A small gearmotor swings a cabinet door on a delivery robot. The motor's pinion stays on the frame; this part is the mating gear on the door.

- Pinion: module 1, 20 teeth, 8 mm wide, 50 mm from the hinge axis.
- Door travel: 103 degrees between its stops.
- A bearing bush of 11.04 mm on the hinge axis passes through the part and the door's rib.
- The rib has two 3.4 mm holes, 18 mm from the axis and 70 degrees apart, for M3 screws that come through from its far side.
- Seen from the hinge axis, the pinion stands 15 degrees outside one of these holes when the door is shut, and 18 degrees outside the other when it is fully open.
- A slipping clutch limits the torque on the door to 0.6 N m.
- Dry, without grease; 1,200 a year.

A centre distance of 50 mm with a 20-tooth pinion fixes the full gear at 80 teeth and a pitch radius of 40 mm. The door uses only part of it. I keep 27 teeth, 121.5 degrees, so teeth remain in mesh beyond both ends of the 103 degree travel.

The blank is laser cut from 6 mm S235, and its bore is reamed. The teeth are then hobbed on that bore, so they run true to the hinge. Zinc plating follows, with the bore masked. The teeth are thinned by 0.1 mm for backlash.

At 0.6 N m the tooth force is 0.6/0.04 = 15 N, only some 6 MPa at the root. The face is 2 mm narrower than the pinion, which allows the door some play in height. Two M3 threads take the screws, and the blank tapers to a 10 mm radius round the bore.

The part in CadQuery (millimetres):

```python
"""Sector."""

import math
import cadquery as cq

MODULE = 1
SECTOR_TEETH = 80
SECTOR_SPAN = range(-2, 25)
BACKLASH = 0.1
SECTOR_T = 6
SECTOR_SCREW_R = 18
SECTOR_SCREW_ANGLES = (15, 85)
BUSH_D = 11


def polar(radius, angle, centre=(0, 0)):
    return centre[0] + radius * math.cos(math.radians(angle)), centre[1] + radius * math.sin(math.radians(angle))


def tooth(teeth, k):
    """The corners and flank middles of involute tooth k, counterclockwise."""
    pitch, alpha = MODULE * teeth / 2, math.radians(20)
    base, root, tip = pitch * math.cos(alpha), pitch - 1.25 * MODULE, pitch + MODULE
    involute = lambda a: math.tan(a) - a
    half = lambda r: math.degrees((math.pi * MODULE / 2 - BACKLASH) / (2 * pitch) + involute(alpha) - involute(math.acos(min(base / r, 1))))
    radii = (root, max(base, pitch - 0.6 * MODULE), pitch, pitch + MODULE / 2, tip)
    return [polar(r, 360 * k / teeth - half(r)) for r in radii] + [polar(r, 360 * k / teeth + half(r)) for r in reversed(radii)]


def gear_rim(teeth, span):
    shapes = [tooth(teeth, k) for k in span]
    rim = cq.Workplane("XY").moveTo(*shapes[0][0])
    for a, b in zip(shapes, shapes[1:] + shapes[:1]):
        rim = (
            rim.lineTo(*a[1])
            .threePointArc(a[2], a[4])
            .lineTo(*a[5])
            .threePointArc(a[7], a[8])
            .lineTo(*a[9])
            .lineTo(*b[0])
        )
    return rim.close()


SECTOR_HOLES = [polar(SECTOR_SCREW_R, a) for a in SECTOR_SCREW_ANGLES]
SECTOR_ENDS = [360 * (k + side / 2) / SECTOR_TEETH for k, side in ((SECTOR_SPAN[0], -1), (SECTOR_SPAN[-1], 1))]
SECTOR_HUB = 10


def sector_blank(radius):
    """The sector before its teeth are cut, out to that radius; it ends in the middle of a gap on both sides."""
    (first, last), middle = SECTOR_ENDS, sum(SECTOR_ENDS) / 2
    root = MODULE * (SECTOR_TEETH / 2 - 1.25) - 1
    return (
        cq.Workplane("XY")
        .moveTo(*polar(radius, first))
        .threePointArc(polar(radius, middle), polar(radius, last))
        .lineTo(*polar(root, last))
        .lineTo(*polar(SECTOR_HUB, last + 75))
        .threePointArc(polar(SECTOR_HUB, middle + 180), polar(SECTOR_HUB, first - 75))
        .lineTo(*polar(root, first))
        .close()
    )


blank = (
    sector_blank(MODULE * (SECTOR_TEETH / 2 + 2))
    .pushPoints([(0, 0)])
    .circle(BUSH_D / 2)
    .pushPoints(SECTOR_HOLES)
    .circle(3 / 2)
    .extrude(SECTOR_T / 2, both=True)
)

result = gear_rim(SECTOR_TEETH, range(SECTOR_TEETH)).extrude(SECTOR_T / 2, both=True).intersect(blank)
```
